Please design the back wall of a splash-proof machine cabinet, with the doorway to its switchgear. Datum: middle of the lower edge, seen in the plane of the wall.

It fills the gap between the side panels' folded edges, at 424 mm either side, and ends under the top panel's lip, 1,175 mm up. The door's sponge seal lands on a band from 832 × 982 to 844 × 994 mm, centred 650 mm up, and presses with 0.1 N/mm. A stiffening frame on the door enters the doorway: −370 to +354 mm across, 235 to 1,065 mm up. Two lock cams, 380 and 920 mm up, reach to −383 mm and must catch behind the wall. A switchgear plate of 700 × 760 mm passes through. An M25 cable gland sits at −340, 85 mm up.

Hands reach through the doorway during service. Yearly need: 30.

A flat 304 sheet, 1.9 mm thick and 848 × 1,175 mm, does this. It is laser cut with no folds, since the neighbours' folded edges meet it at both sides and along the top, and are welded to it.

The doorway's width is settled at the lock side. Its edge must lie beyond the door frame at −370 mm but short of the cam tips at −383. I put it at −376, which leaves 6 mm to the frame and 7 mm of catch. Mirrored, that makes 752 mm, enough for the 700 mm switchgear plate. The height is 902 mm, so the frame clears and the seal still lands on whole sheet. Corners have a 12 mm radius.

The gland gets a 25.5 mm hole. The doorway's rim is broken 0.4 mm on both faces and the lower edge on the outside, because laser-cut edges would cut a hand.

The part in OpenSCAD (millimetres):

```openscad
// Rear skin.

$fn = 96;

SKIN = 1.9;
EDGE_BREAK = 0.4;  // ground on the cut edges of large sheets where a hand meets them
WIDTH = 880;
HEIGHT = 1300;
SKIRT_Z = 100;
RETURN = 16;
REAR_LIP = 25;
DOOR_Z = 750;
DOOR_W = 840;
DOOR_H = 990;
DOOR_LAP = 44;
MAINS_Y = 100;
MAINS_Z = 185;
WINDOW_R = 12;
eps = 0.01;

// A rounded block, w by h where its corner radius is r. The radius is r1 below and r2 above, and the block grows with it.
module rounded(w, h, r, length, r1, r2) {
    hull()
        for (x = [-1, 1], y = [-1, 1])
            translate([x * (w / 2 - r), y * (h / 2 - r), 0])
                cylinder(h = length, r1 = r1, r2 = r2);
}

// The door opening, with both of its rims broken.
module window() {
    w = DOOR_W - 2 * DOOR_LAP;
    h = DOOR_H - 2 * DOOR_LAP;

    translate([0, 0, -eps])
        rounded(w, h, WINDOW_R, SKIN + 2 * eps, WINDOW_R, WINDOW_R);
    for (side = [0, 1])
        translate([0, 0, side * SKIN])
            mirror([0, 0, side])
                translate([0, 0, -eps])
                    rounded(w, h, WINDOW_R, EDGE_BREAK + eps,
                            WINDOW_R + EDGE_BREAK + eps, WINDOW_R);
}

// The sheet, with its lower outside edge broken.
module sheet() {
    top = HEIGHT - REAR_LIP - SKIRT_Z;

    rotate([90, 0, 0])
        linear_extrude(height = WIDTH - 2 * RETURN, center = true)
            polygon([
                [0, 0],
                [SKIN - EDGE_BREAK, 0],
                [SKIN, EDGE_BREAK],
                [SKIN, top],
                [0, top]
            ]);
}

difference() {
    sheet();
    translate([0, 0, DOOR_Z - SKIRT_Z])
        rotate([90, 0, 90])
            window();
    translate([-eps, MAINS_Y - WIDTH / 2, MAINS_Z - SKIRT_Z])
        rotate([90, 0, 90])
            cylinder(h = SKIN + 2 * eps, d = 25.5);
}
```
